- Joins the right end of a lid's clamping handle to its cam shaft and holds the lid down on the deck of a thermal cycler.
- Datum: shaft axis and lid's middle plane (x), handle down.
- Shaft: 9.98 mm, flats 7 mm apart, ending at x 96 with an M3 thread. The cheek seats on a cam at x 76.7.
- Crank: 3 mm thick, turns freely on the cheek between x 76.7 and 80.1, bore 15.2.
- Lid: side at x 87, with an 18 mm wide passage to the shaft.
- Handle: outer wall from x 100; its arm rests on the cheek's top, from 94 mm ahead of the axis to 34 behind.
- Latch block: x 83 to 93, from 13 mm ahead to 17 behind, underside at radius 29.5. The lid may start 6.1 mm too high.
- Swing 53°. Loads: 108 N at the latch block, 4.4 N m from the handle.
- Deck floor 46 mm below the axis; alcohol wipes.
- 4,000 a year.

One moulding carries the hub, the hook and the handle's seat. Acetal suits it because the hook slides under the latch block and the crank turns on the hub, both dry.

The hook is an arc 4.2 mm thick with its inner face at radius 29.6, so it passes 0.1 mm under the block. About 9.3 x 5.7 mm of it bears: 108 N / 53 mm² = 2 MPa. The load acts 3.9 mm out from the plate and bends the root with 108 x 3.9 x 6 / (9.3 x 4.2²) = 15 MPa. At its leading end a straight ramp 21 mm long falls away by 6.7 mm, which catches a lid that is still 6.1 mm high and draws it down.

The rib behind the hook runs 0.75 mm into the hub. If it stopped short, the 2.5 mm plate alone would carry the hook's load in the gap, 5.1 mm off its middle: over the hub's width that is 108 x 5.1 x 6 / (16.5 x 2.5²) = 32 MPa, twice the stress at the hook's root. Rib and plate together are 9.2 mm deep, with the load 1.8 mm off their middle: over the rib's width of 2.5 mm alone that is 108 / (2.5 x 9.2) + 108 x 1.8 x 6 / (2.5 x 9.2²) = 10 MPa.

The hub is 15 mm thick where the crank runs and then steps up to 16.2 mm, leaving the crank 0.2 mm of play on each face. Its flatted bore tapers for the core and fits closest at the shaft's end.

The rest is a 2.5 mm plate with a rim of about 2 mm round all but its top, hollow toward the handle's wall, which covers it.

The part in FreeCAD (millimetres):

```python
"""Right cheek. The inner half of a cheek: it carries the hub and the hook, whose straight ramp draws the lid down until its arc lies under the latch block.

The shaft's axis lies at y 63, z 176; y runs to the rear and z up.
"""

import FreeCAD as App
import Part
from FreeCAD import Vector
from math import cos, radians, sin, sqrt, tan

HALF_WIDTH, TOP, BOTTOM, SEAM = 120, 210, 8, 163.5
WALL, DRAFT, LEAN = 2.5, 0.6, 0.7
SHOULDER_R = 33
BLOCK_Y = 63
LATCH_R = 29.5
PIVOT = (BLOCK_Y, 176)
LID_X = 87
ARM_END, ARM_WALL, CHEEK_X = 97, 4, (94, 103)
SHAFT_D = 10
FLATS = 7
CAM_X = 73.7
CAM_T = 3
LINK_X = 80.1
HUB_D = 15
CAM_END = 96
HOOK_T, HOOK_START, HOOK_KNEE, HOOK_RAMP = 4.2, 228, 262, 21


def polar(r, angle, about=(0, 0)):
    return about[0] + r * cos(radians(angle)), about[1] + r * sin(radians(angle))


def pad(size, start, end):
    """A post on the pivot that has its diameter at x = start and narrows toward end."""
    length = abs(end - start)
    direction = Vector(1 if end > start else -1, 0, 0)
    return Part.makeCone(size / 2, size / 2 - length * tan(radians(DRAFT)), length, Vector(start, *PIVOT), direction)


def double_d(x, d, flats):
    r, f = d / 2, flats / 2
    h = sqrt(r**2 - f**2)
    a, b, c, e, top, low = [
        Vector(x, PIVOT[0] + y, PIVOT[1] + z)
        for y, z in ((f, -h), (f, h), (-f, h), (-f, -h), (0, r), (0, -r))
    ]
    return Part.Wire([
        Part.LineSegment(a, b).toShape(),
        Part.Arc(b, top, c).toShape(),
        Part.LineSegment(c, e).toShape(),
        Part.Arc(e, low, a).toShape(),
    ])


def hull(inset=0):
    """The handle's outer form at the right shoulder, smaller by inset. Below the shoulder its wall is drawn upright."""
    r = SHOULDER_R - inset
    z = TOP - inset - r
    x = HALF_WIDTH - inset + (z - SEAM) * tan(radians(LEAN)) - r / cos(radians(LEAN))
    y = -60
    top, side = Vector(x, y, z + r), Vector(x + r, y, z)
    middle = Vector(x + r * cos(radians(45)), y, z + r * sin(radians(45)))
    arc = Part.Arc(top, middle, side).toShape()
    rest = Part.makePolygon([side, Vector(x + r, y, BOTTOM), Vector(x, y, BOTTOM), top])
    return Part.Face(Part.Wire([arc] + rest.Edges)).extrude(Vector(0, 180, 0))


def outline_wire(x, points, rounds, inset):
    """A convex outline at x, moved in by inset; rounds gives the radius at corners by their number."""
    corners = []
    for k, (y, z) in enumerate(points):
        p = Vector(x, y, z)
        a = (Vector(x, *points[k - 1]) - p).normalize()
        b = (Vector(x, *points[(k + 1) % len(points)]) - p).normalize()
        angle = a.getAngle(b)
        p = p + (a + b) * (inset / sin(angle))
        if k in rounds:
            r = rounds[k] - inset
            reach = r / tan(angle / 2)
            middle = (a + b).normalize() * (r / sin(angle / 2) - r)
            corners.append([p + a * reach, p + middle, p + b * reach])
        else:
            corners.append([p])
    edges = []
    for k, corner in enumerate(corners):
        if len(corner) == 3:
            edges.append(Part.Arc(*corner).toShape())
        edges.append(Part.LineSegment(corner[-1], corners[(k + 1) % len(corners)][0]).toShape())
    return Part.Wire(edges)


def cheek_outline(start, end, inset=0, draft=0):
    y, z = PIVOT
    points = [(y - 94, z + 32), (y - 31, z - 43), (y + 33.2, z - 43), (ARM_END, z + 32)]
    rounds = {1: 42, 2: 36}
    end_inset = inset + (end - start) * tan(radians(draft))
    return Part.makeLoft([outline_wire(start, points, rounds, inset), outline_wire(end, points, rounds, end_inset)], True, True)


def cheek_wall():
    """The handle's right outer wall, thinning downward, with the space beyond it."""
    x, taper = CHEEK_X[1], 75 * tan(radians(DRAFT))
    points = [(x - 3.2, 205), (x - 3.2 + taper, 130), (x + 2, 130), (x + 2, 205), (x - 3.2, 205)]
    return Part.Face(Part.makePolygon([Vector(px, -60, pz) for px, pz in points])).extrude(Vector(0, 180, 0))


def hook_wire(x, inset):
    """The hook's section: a slot along an arc and its straight ramp."""
    r, w = LATCH_R + 0.1 + HOOK_T / 2, HOOK_T / 2 - inset
    middle = (HOOK_START + HOOK_KNEE) / 2
    root = polar(r, HOOK_START, PIVOT)
    tip = polar(HOOK_RAMP, HOOK_KNEE + 90, polar(r, HOOK_KNEE, PIVOT))
    outer = [Vector(x, *polar(r + w, a, PIVOT)) for a in (HOOK_START, middle, HOOK_KNEE)]
    inner = [Vector(x, *polar(r - w, a, PIVOT)) for a in (HOOK_KNEE, middle, HOOK_START)]
    cap = [Vector(x, *polar(w, HOOK_KNEE + a, tip)) for a in (0, 90, 180)]
    return Part.Wire([
        Part.Arc(*outer).toShape(),
        Part.LineSegment(outer[2], cap[0]).toShape(),
        Part.Arc(*cap).toShape(),
        Part.LineSegment(cap[2], inner[0]).toShape(),
        Part.Arc(*inner).toShape(),
        Part.Arc(inner[2], Vector(x, *polar(w, HOOK_START - 90, root)), outer[0]).toShape(),
    ])


def rib_wire(x, inset):
    """The section of the rib that runs from the hook to the hub and 0.75 into it."""
    center = polar(20.25, HOOK_START, PIVOT)
    a, b = 12.75 - inset, 1.25 - inset
    corners = [polar(v, HOOK_START + 90, polar(u, HOOK_START, center)) for u, v in ((-a, -b), (a, -b), (a, b), (-a, b))]
    return Part.makePolygon([Vector(x, *p) for p in corners + corners[:1]])


x = CHEEK_X[0]
cheek = cheek_outline(x, CHEEK_X[1], 0, 1)
cheek = cheek.common(hull(ARM_WALL))
cheek = cheek.cut(cheek_outline(x + WALL, CHEEK_X[1], 2, -1))
cheek = cheek.fuse(pad(HUB_D, x + 1, CHEEK_X[1])).removeSplitter()
cheek = cheek.cut(cheek_wall())

hub = [pad(HUB_D + 1.5, x, LINK_X), pad(HUB_D, LINK_X, CAM_X + CAM_T)]
hook_end = LID_X + 0.3
inset = (x - hook_end) * tan(radians(DRAFT))
hook = Part.makeLoft([hook_wire(x, 0), hook_wire(hook_end, inset)], True, True)
rib = Part.makeLoft([rib_wire(x, 0), rib_wire(hook_end, inset)], True, True)
cheek = cheek.multiFuse(hub + [hook, rib]).removeSplitter()

grow = 2 * 25 * tan(radians(0.55))
shaft = Part.makeLoft([
    double_d(CAM_END + 0.3, SHAFT_D, FLATS),
    double_d(CAM_END + 0.3 - 25, SHAFT_D + grow, FLATS + grow),
], True, True)
cheek = cheek.cut(shaft)
cheek = cheek.cut(Part.makeCylinder(3.4 / 2, CHEEK_X[1] - x, Vector(x, *PIVOT), Vector(1, 0, 0)))

result = cheek
Part.show(result)
```
